Hydrogen at 0.1 bar must stay inside the edge of a small fuel cell. This part seals between a thin metal plate and a membrane, round a sheet of carbon felt.

- The pocket it lies in is 67.6 × 32.6 mm with 2.1 mm corners.
- The felt in the middle is 63.4 × 28.4 mm and 0.8 mm thick before clamping.
- The metal plate is pierced over the central 64 × 29 mm, and plain outside that.
- When the cell is screwed shut, solid stops leave a gap of 0.65 mm for both felt and seal.
- The plates are moulded plastic and not quite flat. Clamping force should stay low.
- Warm, moist and slightly acid, for years under load.
- Four go into each cell, so 8,000 are needed a year.

The gap is fixed, so the free thickness sets the seal. At 0.8 mm the squeeze is 0.15 / 0.8 = 19%, and those 0.15 mm also take up plates that are not flat. The felt starts at the same thickness, so both are squeezed alike. I use silicone because it is soft and keeps its spring in warm, damp gas.

The window is 64 × 29 mm, which keeps the seal on plain metal. The outline is 67.4 × 32.4 mm, so the land is 1.7 mm wide. Squeezed, the land needs 1.7 × 0.8 / 0.65 = 2.09 mm of width. The play of 0.1 mm outside and 0.3 mm towards the felt gives it 2.1 mm, so it fills its space without lifting the felt.

Flat strip and a steel-rule die cut window and outline in one stroke, which keeps the land even.

The model, in build123d:

```python
"""Gasket."""

from build123d import *

LAYER_L = 67.4
LAYER_W = 32.4
LAYER_R = 2
SEAL_LAND = 1.7
ACTIVE_L, ACTIVE_W, ACTIVE_R = LAYER_L - 2 * SEAL_LAND, LAYER_W - 2 * SEAL_LAND, 0.5
SHEET_T = 0.8
thickness = SHEET_T
window = True

with BuildPart() as sheet:
    with BuildSketch():
        RectangleRounded(LAYER_L, LAYER_W, LAYER_R)
        if window:
            RectangleRounded(ACTIVE_L, ACTIVE_W, ACTIVE_R, mode=Mode.SUBTRACT)
    extrude(amount=thickness)

result = sheet.part
```
